The base of a motor-driven cross slide on a field robot. Four upright plates stand on it and two arms carry it from below. Datum: middle of its length, x across the robot.

The plates are 8 mm thick, with an M4 thread, 12 deep, in their lower edges at x -196, 66, 96 and 196. The arms are 15 mm wide at x ±50, each with an upright 6.6 mm hole. All these holes lie in one upright plane, and the plates' feet are 15 mm above the arms. On the front face a leg is held by two level M3 bolts at x 176 and 186.

When the robot bounces, either end sees 50 N downward. A carriage passes close above, so this part may not stand higher than the plates' feet. Open to soil and moisture; one a year.

15 mm between arms and plates sets the height, so I take 15 mm square bar and make it 400 mm long, flush with the outer plates. Solid 6063 rather than tube: eight bolts cross it, and a tube would need a sleeve at nearly every one. The end holes also lie only 4 mm from the ends.

All holes are plain and go right through: four of 4.5 mm for the plates, two of 6.6 mm for the arms and, crosswise, two of 3.4 mm for the leg. Sawing and a drill jig are enough.

The weakest section is at an arm bolt, 146 mm from the end plate. 50 N there gives 7,300 N mm; with the 6.6 mm hole taken out the modulus is 315 mm³, so the stress is 23 MPa. The end sinks about 0.3 mm. The sawn ends get a 0.3 mm edge break by hand.

The part in CadQuery (millimetres):

```python
"""Lower rail."""

import cadquery as cq

CLEAR = {2: 2.4, 3: 3.4, 4: 4.5, 5: 5.5, 6: 6.6}
EDGE_BREAK = 0.3  # brushed by hand onto pieces that are too long for the tumbler
SADDLE_X = 50
RAIL = 15
SLIDE_L = 400
LEFT_X, MIDDLE_X, DRIVE_X, RIGHT_X = PLATE_X = (-196, 66, 96, 196)
LEG_X = 181
LEG_HOLES = 10

LEG_SCREWS = [LEG_X + a * LEG_HOLES / 2 for a in (-1, 1)]

result = (
    cq.Workplane("XY")
    .box(SLIDE_L, RAIL, RAIL)
    .faces("|X")
    .edges()
    .chamfer(EDGE_BREAK)
    .copyWorkplane(cq.Workplane("XY", origin=(0, 0, RAIL / 2)))
    .pushPoints([(x, 0) for x in PLATE_X])
    .hole(CLEAR[4])
    .copyWorkplane(cq.Workplane("XY", origin=(0, 0, RAIL / 2)))
    .pushPoints([(side * SADDLE_X, 0) for side in (-1, 1)])
    .hole(CLEAR[6])
    .copyWorkplane(cq.Workplane("XZ", origin=(0, -RAIL / 2, 0)))
    .pushPoints([(x, 0) for x in LEG_SCREWS])
    .hole(CLEAR[3])
)
```
